Behind the load of our pallet truck, a steel wall protects the rider. This cover closes the space in front of its upper left part, hides wiring, and carries two push buttons with which someone beside the truck can inch it along.

Datum: x from the centre line (left is negative), y from the fork face toward the nose, z from the floor.

- Wall: face at y = 240; its top edge falls from z = 1,002 at x = -290 to 984 at x = -377.
- Backrest cover next to it: edge at x = -149 up to z = 1,006, where it steps out above this cover to x = -227.
- Two steel posts with M6 threads end at y = 74, at x = -205 and -330, z = 920.
- Buttons: for 22 mm panel holes, on the outer side, at y = 130 and 185, z = 945; pressed with up to 50 N.
- The moving fork carriage comes to y = 20, and its mast post, between x = -133 and -172, to y = 58. Corner posts below end at z = 870.

Hands and cartons bump it. 300 a year, indoors.

This is a hollow shell about 170 mm deep, needed 300 times a year, which suits thermoformed ABS: one simple tool, and tough enough for cartons and hands. The shell is drawn 4 mm thick, but a 4 mm sheet won't give that. Even with 50 mm of free sheet all round the tool, some 89,000 mm² stretch to 197,000 mm², which leaves 1.8 mm on average and makes the flank under the buttons about eleven times as soft as drawn. Before the cover is made, the sheet must go up to 10 mm, which leaves about 4.5 mm on average. That alone won't do: the front touches the tool first and would stay up to 10 mm thick, only 6 mm from the mast post, while the flanks go thin. So the hot sheet must be blown into a bubble before the tool goes in, which spreads the stretch. The first cover is still to be measured: it needs at least 4 mm at the buttons, and at most 6 mm at the front, which keeps 10 mm to the mast post.

Forming sets the shape. The sides lean by 3° so that the shell leaves its tool, and the front edge is rounded to 16 mm. The back is open toward the wall, with its rim 1.5 mm in front of it. The underside is trimmed off at z = 900, 30 mm above the corner posts, which leaves a way in for the buttons' nuts and leads.

The outline follows the wall's falling top edge about 2 mm outside it, and stops 2 mm from the backrest.

The front panel lies on the two posts, with its outside at y = 70, 12 mm clear of the mast post. Its 8 mm holes give the M6 screws room for the spread of a formed part. The 22.5 mm button holes are cut square to the leaning flank, so that the buttons seat flat.

The model, in FreeCAD:

```python
"""Left shoulder cover."""

import math
import FreeCAD as App
import Part
from FreeCAD import Vector

WALL_Y = 240
INCHING_Y, INCHING_Z = (130, 185), 945
SKIN, DRAFT = 4, 3
COVER_Y, RIM_Y, COVER_Z, COVER_EDGE = 70, WALL_Y - 1.5, 900, 16
SHOULDER = [(151, 840), (388, 840), (379, 986, 28), (290, 1004, 300), (151, 1004, 28)]
SHOULDER_POSTS = [(205, 920), (330, 920)]

Y = Vector(0, 1, 0)


def outline(corners, y, inset):
    """A wire across the truck at y through corners (x, z, radius), drawn in by inset."""
    arcs = []
    for i, (x, z, radius) in enumerate(corners):
        before, after = corners[i - 1], corners[(i + 1) % len(corners)]
        corner = Vector(x, y, z)
        d1 = (corner - Vector(before[0], y, before[1])).normalize()
        d2 = (Vector(after[0], y, after[1]) - corner).normalize()
        half = d1.getAngle(d2) / 2
        centre = corner + (d2 - d1).normalize() * (radius / math.cos(half))
        reach = radius * math.tan(half)
        arcs.append([centre + (p - centre).normalize() * (radius - inset)
                     for p in (corner - d1 * reach, corner, corner + d2 * reach)])
    edges = []
    for i, arc in enumerate(arcs):
        edges.append(Part.Arc(*arc).toShape())
        edges.append(Part.LineSegment(arc[2], arcs[(i + 1) % len(arcs)][0]).toShape())
    return Part.Wire(edges)


def pod(corners, depth, edge, wall):
    """A drafted body on a rim, with a round top edge; with wall, the tool that it is formed over."""
    draft = math.radians(DRAFT)
    inset = wall / math.cos(draft)
    height = depth - wall
    top = RIM_Y - height
    body = Part.makeLoft([
        outline(corners, RIM_Y, inset),
        outline(corners, top, inset + height * math.tan(draft)),
    ], True, True)
    return body.makeFillet(edge - wall, [e for e in body.Edges if abs(e.CenterOfMass.y - top) < 0.001])


def shoulder_body(side, wall=0):
    rim = [(side * c[0], c[1], c[2] if len(c) > 2 else 30) for c in SHOULDER]
    return pod(rim, RIM_Y - COVER_Y, COVER_EDGE, wall)


def inching_seats(side):
    """On the shoulder's outer flank, which leans in toward the top and by its draft."""
    (x0, z0), (x1, z1, _) = SHOULDER[1:3]
    rim = Vector(side * (x0 + (x1 - x0) * (INCHING_Z - z0) / (z1 - z0)), RIM_Y, INCHING_Z)
    out = Vector(side * (z1 - z0), 0, x0 - x1).normalize()
    draft = math.radians(DRAFT)
    along = Y * math.cos(draft) + out * math.sin(draft)
    axis = out * math.cos(draft) - Y * math.sin(draft)
    return [(rim + along * (y - RIM_Y), axis) for y in INCHING_Y]


def shoulder_cover(side):
    cover = shoulder_body(side).cut(shoulder_body(side, SKIN))
    below = Part.makeBox(1000, 400, 200, Vector(-500, 0, COVER_Z - 200))
    cover = cover.cut(below)
    holes = [Part.makeCylinder(8 / 2, 3 * SKIN, Vector(side * x, COVER_Y - SKIN, z), Y)
             for x, z in SHOULDER_POSTS]
    for seat, axis in inching_seats(side):
        holes.append(Part.makeCylinder(22.5 / 2, 3 * SKIN, seat - axis * (1.5 * SKIN), axis))
    for hole in holes:
        cover = cover.cut(hole)
    return cover


result = shoulder_cover(-1)
Part.show(result)
```
